The lower goods compartment of a delivery robot needs a structural floor above its door drives. Datum: robot's vertical centreline; doors toward -y; top face at z = 299.9.

- Side frames: inner faces x = ±200, from y = -138 back; front flanges turn outward from there and reach y = -141.9; M4 screws at y = -124 and 105, z = 310.
- Liner above carries 15 kg; screwed at (±168, -92).
- Drive plate 30 mm below: ties at (±55, -100). Its own M5 screws at (±180, -102) and (±180, 100) are tightened from above through this floor.
- Door shafts, 9.5 mm, pass at (±202, -167). Door-link posts stand at (±146, -163) on M5 screws.
- A 16 × 5 mm lock bolt rises at (0, -173.5) and pulls on this floor if a door is forced.
- Gearmotors at about (±116, -94) lift out upward through 60 × 85 mm.
- Stay within y = -183 and 158.
- 2,000 a year.

The floor ties the frame together, carries goods and takes the pull on the lock. It sits low in the robot, where weight does no harm, so I use 1.9 mm DC01 steel, laser cut and zinc plated. All the holes come in one cut, with no tool to pay for.

Two 20 mm lips bend up against the side frames. They hold the M4 clinch nuts and stiffen the side edges. In front of the frames the sheet widens to 429 mm, as ears round the door shafts, with 11.5 mm holes that leave the shafts free.

The bolt's slot is 16.8 × 5.8 mm. With 0.4 mm a side, the bolt soon bears on steel when someone pulls a door, and the latch below is spared the bending. Two 64 × 90 mm windows pass the gearmotors. Four 11 mm holes pass the heads of the drive plate's screws. The ties' 7.1 mm holes take pressed standoffs, which support the sheet between the windows.

CAD program (FreeCAD, mm):

```python
"""Shelf. Floor of the lower bay. The drive plate's screws, at PILLARS, pass through it.

Its underside lies on z = 0, which is z = 298 in the robot; x and y are the robot's.
"""

import math
import FreeCAD as App
import Part
from FreeCAD import Vector

SIDE = App.Rotation(Vector(1, 1, 1), 120)  # x along y, y along z
SHAFT_AT = (202, -167)
PIVOT_AT = (146, -163)
SHAFT_D = 9.525
SILL_Y = -183
MOUTH_Y = -140
LINER_SCREW = (168, -92)
LATCH_Y = -173.5
BOLT = (16, 5)
SHEET = 1.9
TIES = ((-55, -100), (55, -100))
FRAME_X = 200
BACK_PLATE_Y = 158
LIP = 20
LIP_HOLE = 12
LIPS_Y = (-138, 128)
SHELF_SCREWS_Y = (-124, 105)
PILLARS = tuple((s * x, y) for x, y in ((180, -102), (180, 100)) for s in (1, -1))
MOTOR_WINDOW = (116, -94, 64, 90)  # with the liner out, a gearmotor lifts through it


def rectangle(u0, u1, v0, v1, r0=0, r1=None):
    """Corners with radius r0 at v0, and r1 at v1."""
    r1 = r0 if r1 is None else r1
    return [(u0, v0, r0), (u1, v0, r0), (u1, v1, r1), (u0, v1, r1)]


def both_sides(half):
    return [*half, *((-c[0], *c[1:]) for c in reversed(half))]


def outline(corners):
    """The face within corners (u, v, radius)."""
    points = [Vector(u, v, 0) for u, v, _ in corners]
    bends = []
    for k, point in enumerate(points):
        radius = corners[k][2]
        if not radius:
            bends.append([point])
            continue
        a = (point - points[k - 1]).normalize()
        b = (points[(k + 1) % len(points)] - point).normalize()
        half = a.getAngle(b) / 2
        reach = radius * math.tan(half)
        middle = point + (b - a).normalize() * (radius * (1 / math.cos(half) - 1))
        bends.append([point - a * reach, middle, point + b * reach])
    edges = []
    for bend, following in zip(bends, bends[1:] + bends[:1]):
        if len(bend) == 3:
            edges.append(Part.Arc(*bend).toShape())
        edges.append(Part.LineSegment(bend[-1], following[0]).toShape())
    return Part.Face(Part.Wire(edges))


BOLT_OUTLINE = rectangle(-BOLT[0] / 2, BOLT[0] / 2, LATCH_Y - BOLT[1] / 2, LATCH_Y + BOLT[1] / 2, 0.5)


def lip(x, high=LIP, t=SHEET, corner=3, r=SHEET):
    """A bend and its leg. It leaves the sheet's edge at x, going out, and turns up."""
    y0, y1 = LIPS_Y

    def on_bend(radius, angle):
        angle = math.radians(angle)
        return Vector(x + radius * math.sin(angle), y0, r + t - radius * math.cos(angle))

    outer = [on_bend(r + t, angle) for angle in (0, 45, 90)]
    inner = [on_bend(r, angle) for angle in (90, 45, 0)]
    section = Part.Wire([
        Part.Arc(*outer).toShape(),
        Part.LineSegment(outer[-1], inner[0]).toShape(),
        Part.Arc(*inner).toShape(),
        Part.LineSegment(inner[-1], outer[0]).toShape(),
    ])
    bend = Part.Face(section).extrude(Vector(0, y1 - y0, 0))
    leg = outline(rectangle(y0, y1, r + t, high, 0, corner))
    leg.Placement = App.Placement(Vector(x + r, 0, 0), SIDE)
    return [bend, leg.extrude(Vector(t, 0, 0))]


def pair(points):
    return [(side * x, y) for side in (1, -1) for x, y in points]


def side_lips(r=SHEET):
    """The two flanges by which a plate on z = 0 is screwed between the side frames, and the holes for their nuts."""
    lips = lip(FRAME_X - SHEET - r, r=r)
    lips += [solid.mirror(Vector(0, 0, 0), Vector(1, 0, 0)) for solid in lips]
    nuts = [
        Part.makeCylinder(5.4 / 2, 2 * FRAME_X + 2, Vector(-FRAME_X - 1, y, LIP_HOLE), Vector(1, 0, 0))
        for y in SHELF_SCREWS_Y
    ]
    return lips, nuts


EAR_Y = MOUTH_Y - SHEET - 1  # the ears reach round the side frames to the door shafts
SHELF_FRONT_Y = SILL_Y + 2.6


def shelf(*patterns):
    """A sheet between the side frames, with the door shafts' holes and further ones by diameter and places."""
    edge = FRAME_X - 2 * SHEET
    lips, nuts = side_lips()
    sheet = outline(both_sides([
        (214.5, SHELF_FRONT_Y, 13),
        (214.5, EAR_Y, 3),
        (edge, EAR_Y, 2),
        (edge, BACK_PLATE_Y - 2, 6),
    ])).extrude(Vector(0, 0, SHEET))
    holes = [
        Part.makeCylinder(d / 2, SHEET + 2, Vector(x, y, -1))
        for d, places in ((SHAFT_D + 2, pair([SHAFT_AT])), *patterns)
        for x, y in places
    ]
    return sheet.multiFuse(lips).removeSplitter().cut(holes + nuts)


def drive_shelf(*patterns):
    """The shelf over a drive plate. Its slot takes the pull on the latch's bolt."""
    part = shelf((5.5, pair([PIVOT_AT])), (7.1, TIES), *patterns)
    openings = [outline(BOLT_OUTLINE).makeOffset2D(0.4)]
    width, depth = MOTOR_WINDOW[2:]
    for x, y in pair([MOTOR_WINDOW[:2]]):
        openings.append(outline(rectangle(x - width / 2, x + width / 2, y - depth / 2, y + depth / 2, 6)))
    return part.cut([face.extrude(Vector(0, 0, SHEET)) for face in openings]).removeSplitter()


result = drive_shelf((5.4, pair([LINER_SCREW])), (11, PILLARS))
Part.show(result)
```
